This part stands on the left end carriage of a gantry robot and reaches out over a fixed cable trough, to carry the frame that holds the chain's moving end. Take x outward and y rearward from the front one of three M6 threads in the deck, which lie at y 0, 240 and 480, with z from the deck's top. The trough fills x 63 to 213 up to z 84.5; the frame stands at z 97, on M5 screws at x 45 and 165, y 316, and on a 25.4 mm square leg at x 43, y 682 with an M8 screw. A lubricator reaches back to y -50 and an earth screw's washer begins at x -17. The frame and chain weigh about 100 N; 180 are needed a year.

The part must bridge a trough it cannot touch, so it is a long folded hood, fixed along one side only. Three folds in 3.04 mm DC01 make a foot, a web, a top and a downturned lip from one laser-cut blank.

The top's underside is 9.4 mm above the trough. With 100 N acting 115 mm from the web, and only 200 mm of its length counted, the web bends at about 37 MPa.

The 30 mm lip stiffens the free edge and passes 5 mm outside the trough. The hood is 740 mm long. It starts 10 mm behind the lubricator and ends just behind the leg. The foot stops 4 mm short of the earth screw's washer. Cut edges are broken by 0.3 mm because cables run close by.

The model, in FreeCAD:

```python
"""Chain hood. Reaches from the left deck over the trough; the origin lies on the deck, midway along the web's face on the foot's side, and x points inward, opposite to the brief's."""

import math

import FreeCAD as App
import Part
from FreeCAD import Vector

PLATE = 19.05
SHEET = 3.04
EDGE_BREAK = 0.3  # on cut edges that a hand or a cable meets
CLEAR = {3: 3.4, 4: 4.5, 5: 5.5, 6: 6.6, 8: 9, 10: 11, 12: 13.5, 16: 17.5}
SHOULDER = 3  # height of the datum edges that rails, racks and blocks are pushed against
BEAM_TOP = 1890
RAIL = {30: dict(top=45)}
PAD = 12
DECK_Z = BEAM_TOP + PAD + RAIL[30]["top"] - SHOULDER
DECK_TOP = DECK_Z + PLATE
HOOD_FRONT, HOOD_LENGTH, HOOD_INNER, HOOD_OUTER, HOOD_TOP = 90, 740, -1560, -1758, 2060
HOOD_SCREWS = [(-1537, y) for y in (130, 370, 610)]
PORTAL_Y = 410
PORTAL_X = -1642
PORTAL_SCREWS = [(PORTAL_X + x, PORTAL_Y + 36) for x in (-60, 60)]
PORTAL_LEG_AT = (-1580, 812)
Z = Vector(0, 0, 1)


def on(z, points):
    return [Vector(u, v, z) for u, v in points]


def holes(shape, points, diameter, depth):
    """Cuts holes downward from the points, with 1 mm to spare at either end."""
    return shape.cut([Part.makeCylinder(diameter / 2, depth + 2, p + Z, -Z) for p in points])


def outline(y, *corners):
    """A face across y through the corners, given in x and z; a third number rounds that corner, which must be square."""
    points = [Vector(c[0], y, c[1]) for c in corners]
    bends = []
    for i, (p, corner) in enumerate(zip(points, corners)):
        if len(corner) == 2:
            bends.append([p])
            continue
        radius = corner[2]
        a = (points[i - 1] - p).normalize()
        b = (points[(i + 1) % len(points)] - p).normalize()
        middle = p + (a + b) * (radius * (1 - math.sqrt(0.5)))
        bends.append([p + a * radius, middle, p + b * radius])
    edges = []
    for bend, following in zip(bends, bends[1:] + bends[:1]):
        if len(bend) == 3:
            edges.append(Part.Arc(*bend).toShape())
        edges.append(Part.makeLine(bend[-1], following[0]))
    return Part.Face(Part.Wire(edges))


high, wide, mid = HOOD_TOP - DECK_TOP, HOOD_OUTER - HOOD_INNER, Vector(HOOD_INNER, HOOD_FRONT + HOOD_LENGTH / 2, 0)
inside, outside = 3.5, 3.5 + SHEET  # bend radii
section = outline(
    -HOOD_LENGTH / 2,
    (wide + SHEET, high - 30),
    (wide + SHEET, high - SHEET, inside),
    (-SHEET, high - SHEET, inside),
    (-SHEET, 0, outside),
    (36, 0),
    (36, SHEET),
    (0, SHEET, inside),
    (0, high, outside),
    (wide, high, outside),
    (wide, high - 30),
)
hood = section.extrude(Vector(0, HOOD_LENGTH, 0))

# Breaks the cut edges on both sides of a large blank, which is brushed while it is flat; the corners across its thickness stay.
cut_edges = []
for e in hood.Edges:
    c = e.CenterOfMass
    at_rim = (
        abs(abs(c.y) - HOOD_LENGTH / 2) < 0.01
        or abs(c.x - 36) < 0.01
        or abs(c.z - (high - 30)) < 0.01
    )
    if at_rim and abs(e.Length - SHEET) > 0.01:
        cut_edges.append(e)
hood = hood.makeChamfer(EDGE_BREAK, cut_edges)

hood = holes(hood, [p - mid for p in on(SHEET, HOOD_SCREWS)], CLEAR[6], SHEET)
hood = holes(hood, [p - mid for p in on(high, PORTAL_SCREWS)], CLEAR[5], SHEET)
hood = holes(hood, [p - mid for p in on(high, [PORTAL_LEG_AT])], CLEAR[8], SHEET)

result = hood
Part.show(result)
```
